- Holds four battery cells apart in a drone's pack, so that their cans don't rub through; two per pack, 20,000 a year.
- Cells: 18.4 mm across, 65 mm long, parallel, on an 18.6 mm square. Datum: the middle of that square.
- The cells are bonded to it.
- Two sense wires, 0.7 mm thick and 4 mm apart, run lengthwise through the middle.
- Vibration from four rotors; cells up to about 75 °C.
- It must not conduct or feed a flame.

Between neighbouring cells there is only 0.2 mm, too thin to mould, so the spacer works from the open space in the middle. It is a four-pointed star with hollow flanks that fit the cells.

The points stop 6.4 mm from the centre, where they are still about 1 mm thick; further out they would thin to a feather edge. The flanks are cut to 18.44 mm, just over the cell's size, and open by 0.6° toward one end for release from the mould. A length of 10 mm gives each cell a useful bonding face and keeps it square.

A 5.2 mm bore lets both wires through side by side and leaves at least 1.3 mm of wall toward each cell. PC-ABS V0 insulates, resists flame and takes the heat of the cells.

CAD program (build123d, mm):

```python
"""Cell spacer. The four cells are bonded to two of these, which hold them apart; the sense wires pass through"""

import math
from build123d import *

ROUND_DRAFT = 0.8
FINE_DRAFT = 0.6
CELL_D = 18.4
CELL_PITCH = 18.6
SPACER_L = 10
SPACER_REACH = 6.4
SPACER_BORE = 5.2


def tan(degrees):
    return math.tan(math.radians(degrees))


def level(z):
    return Plane.XY.offset(z)


def outline(plane, points):
    with BuildSketch(plane) as sketch:
        with BuildLine():
            Polyline(*points, close=True)
        make_face()
    return sketch.sketch


def patch(plane, x0, x1, y0, y1, r=0):
    with BuildSketch(plane) as sketch:
        with Locations(((x0 + x1) / 2, (y0 + y1) / 2)):
            RectangleRounded(x1 - x0, y1 - y0, r) if r else Rectangle(x1 - x0, y1 - y0)
    return sketch.sketch


def pillar(x0, x1, y0, y1, z0, z1, draft=FINE_DRAFT):
    """A block that has these sizes at z0 and narrows toward z1 by the draft."""
    lean = abs(z1 - z0) * tan(draft)
    with BuildPart() as block:
        loft([patch(level(z0), x0, x1, y0, y1), patch(level(z1), x0 + lean, x1 - lean, y0 + lean, y1 - lean)], ruled=True)
    return block.part


def post(x, y, d, z0, z1, draft=ROUND_DRAFT):
    """A round boss or core pin that is d across at z0 and narrows toward z1 by the draft."""
    with BuildPart() as pin:
        side = [(x, z0), (x + d / 2, z0), (x + d / 2 - abs(z1 - z0) * tan(draft), z1), (x, z1)]
        revolve(outline(Plane.XZ.offset(-y), side), Axis((x, y, 0), (0, 0, 1)))
    return pin.part


with BuildPart() as spacer:
    add(pillar(-SPACER_REACH, SPACER_REACH, -SPACER_REACH, SPACER_REACH, 0, SPACER_L))
    with GridLocations(CELL_PITCH, CELL_PITCH, 2, 2):
        add(post(0, 0, CELL_D + 0.04, 0, SPACER_L, -FINE_DRAFT), mode=Mode.SUBTRACT)
    add(post(0, 0, SPACER_BORE, 0, SPACER_L), mode=Mode.SUBTRACT)

result = spacer.part
```
